- Closes the cabinet's front frame above a lift-off panel. The panel's two latches hook behind it, and its seal rests against it.
- Datum: x from the machine's middle, y backward from its centre plane, z from the floor.
- Left: side sheet, inner face x -533.8, M5 screw at y -233, z 1,318. The sheet's own front fold ends at z 1,298.
- Right: wall of the switch box, x -8, with an M5 nut at y -230, z 1,318.
- Above: roof, underside z 1,358.8, M5 screw at x -480, y -234.
- Seal strip: 9 wide, 510 long, on a flat face at y -250, centred at z 1,333. The panel squeezes it from 6 to 4.
- Latch cams at x -462 and -59 turn upward to z 1,312 and pull forward on a face at y -248.8.
- 1,500 a year.

The rail has a seal on its front and two cams pulling on its back, so its front is one flat web of exactly the thickness between those two faces: 1.21, in galvanised sheet. It is laser-cut and folded.

The web hangs 58 below the roof. The cams reach up to 47 below it, so they overlap the web by 11; a web of 46 or less would give them nothing to hold. Its lower edge still stays 2.8 above the side sheet's fold.

A top flange of 28 runs back under the roof. It takes the roof screw and makes the web an angle section, which resists the pull of cams and seal over a span of 526.

The ends are folded back 28 as well, and lie flat on the side sheet and the switch box. The left end and the top have press-in nuts for screws from outside. The right end has a plain 5.5 hole, since the nut is in the switch box.

The part in FreeCAD (millimetres):

```python
"""Top rail. Its origin is the upper left front corner, which stands at x -533.8, y -250, z 1,358.8 in the machine."""

import FreeCAD as App
import Part
from FreeCAD import Vector

RIGHT, UP = Vector(1, 0, 0), Vector(0, 0, 1)
LEFT = -RIGHT

CLEAR = {4: 4.5, 5: 5.5, 6: 6.6, 8: 9, 10: 11, 12: 13.5}  # ISO 273
CLINCH = {5: (6.4, 8.7, 2), 6: (8.7, 11, 4)}  # self-clinching nuts: hole, body and height
SCREW_CLEAR = CLEAR[5]
NUT_HOLE = CLINCH[5][0]
DECK_X0 = -535
DECK_Z = 610
CAB_H = 750
PANEL_T = 1.21
ROOF_Z = DECK_Z + CAB_H
JAMB_Y = -250
SIDE_SCREW_Y = 233
CUBICLE_X0 = -8
TOP_RAIL = Vector(DECK_X0 + PANEL_T, JAMB_Y, ROOF_Z - PANEL_T)
RAIL_SCREW_Z = ROOF_Z - 42
PANEL_SCREWS = {
    "rail left": (Vector(DECK_X0, -SIDE_SCREW_Y, RAIL_SCREW_Z), LEFT),
    "rail right": (Vector(CUBICLE_X0 - PANEL_T, JAMB_Y + 20, RAIL_SCREW_Z), LEFT),
    "roof left": (Vector(-480, JAMB_Y + 16, ROOF_Z), UP),
}


def pierce(solid, d, own, *keys, reach=4):
    """Holes for these screws, in the piece that stands at own."""
    for key in keys:
        point, way = PANEL_SCREWS[key]
        solid = solid.cut(Part.makeCylinder(d / 2, 2 * reach, point - own - way * reach, way))
    return solid


def folded(near, t, along):
    """Sheet of thickness t on the left of the line near, bent left at each corner to the inside radius t, extruded by along."""
    normal = Vector(along).normalize()
    lefts = [normal.cross((b - a).normalize()) for a, b in zip(near, near[1:])]
    mitres = [lefts[0], *((a + b) * (1 / (1 + a.dot(b))) for a, b in zip(lefts, lefts[1:])), lefts[-1]]
    far = [p + mitre * t for p, mitre in zip(near, mitres)]
    solid = Part.Face(Part.makePolygon([*near, *far[::-1], near[0]])).extrude(along)
    for corners, r in ((far[1:-1], t), (near[1:-1], 2 * t)):
        middles = [p + along * 0.5 for p in corners]
        bends = [e for e in solid.Edges if any((e.CenterOfMass - m).Length < 1e-3 for m in middles)]
        solid = solid.makeFillet(r, bends)
    return solid


BEND = 2 * PANEL_T  # a panel's outside bend radius

length, depth, flange = CUBICLE_X0 - DECK_X0 - PANEL_T, 58, 28

top = folded(
    [Vector(BEND, flange, 0), Vector(BEND, 0, 0), Vector(BEND, 0, -depth)],
    PANEL_T,
    RIGHT * (length - 2 * BEND),
)
sides = folded(
    [Vector(0, flange, -depth), Vector(0, 0, -depth), Vector(length, 0, -depth), Vector(length, flange, -depth)],
    PANEL_T,
    UP * (depth - BEND),
)
rail = top.fuse(sides).removeSplitter()
rail = pierce(rail, NUT_HOLE, TOP_RAIL, "rail left", "roof left")
rail = pierce(rail, SCREW_CLEAR, TOP_RAIL, "rail right")

result = rail
Part.show(result)
```
